This part seals one end of the piston in an air cylinder that runs on dry air with grease put in at assembly. The cylinder bore is 40 mm across with a flat 19 mm above its axis. The piston is 38.8 mm across, and its groove is 7 mm wide with a 30 mm root and a flat 14 mm above the axis.

Pressure comes from one side only: 7.9 bar in normal work, with peaks of 27 bar at the end of the stroke. Speed reaches 1.5 m/s. Fitting means stretching it over the solid piston head, then pushing it in through a tapered mouth 42.4 mm across. 2,000 are needed each year.

With pressure from one side, a U-shaped seal can use the air itself to press its lips out, so it needs little squeeze and drags less than a solid ring. NBR suits grease and air, and it stretches the 34% needed to pass from its 29 mm inner lip over the 38.8 mm head.

The outline follows the bore, flat included, so the groove's own flat keeps it from turning. Both lips are moulded 0.5 mm past their surfaces, at 41 mm outside and 29 mm inside. The 42.4 mm mouth therefore takes the outer lip without cutting it. The lips are 1.2 mm thick at their tips and grow towards a solid heel 2.5 mm long, which backs them at the piston's own diameter.

At 6.6 mm long it has 0.4 mm of room in the groove. It is pressed in a shut mould that parts at the lips' end face.

CAD program (build123d, mm):

```python
"""Lip seal."""

from build123d import *

BORE_R = 20
FLAT = 1  # the bore's flat lies this far inside its circle
HEAD_R = 19.4
SEAL_ROOT_R = 15
SEAL_H, SEAL_HEEL, SEAL_LIP, SEAL_BITE = 6.6, 2.5, 1.2, 0.5
EDGE = 0.5  # half the width of the U's floor


def d_outline(radius, y=0):
    """The bore's outline, a circle with a flat at the top (+z), across the axis at y."""
    with BuildSketch(Plane.XZ.offset(-y)) as outline:
        Circle(radius)
        with Locations((0, radius)):
            Rectangle(2 * radius, 2 * FLAT, mode=Mode.SUBTRACT)
    return outline.sketch


def d_body(rows):
    """A solid of that outline through rows of (y, radius), y rising."""
    with BuildPart() as body:
        for (y0, r0), (y1, r1) in zip(rows, rows[1:]):
            if r0 == r1:
                extrude(d_outline(r1, y1), y1 - y0)
            elif y1 > y0:
                loft([d_outline(r0, y0), d_outline(r1, y1)], ruled=True)
    return body.part


def seal_rows():
    """Outside, bore and the two flanks of the U of the lip seal, as (y, radius); the heel is y = 0."""
    out, inside = BORE_R + SEAL_BITE, SEAL_ROOT_R - SEAL_BITE
    middle = (out + inside) / 2
    return ([(-SEAL_H, out), (-SEAL_HEEL, HEAD_R), (0, HEAD_R)], [(-SEAL_H, inside), (-SEAL_HEEL, SEAL_ROOT_R), (0, SEAL_ROOT_R)],
            [(-SEAL_H, out - SEAL_LIP), (-SEAL_HEEL, middle + EDGE)], [(-SEAL_H, inside + SEAL_LIP), (-SEAL_HEEL, middle - EDGE)])


outside, bore, u_outer, u_inner = seal_rows()
with BuildPart() as seal:
    add(d_body(outside))
    add(d_body(u_outer), mode=Mode.SUBTRACT)
    add(d_body(u_inner))
    add(d_body(bore), mode=Mode.SUBTRACT)

result = seal.part
```
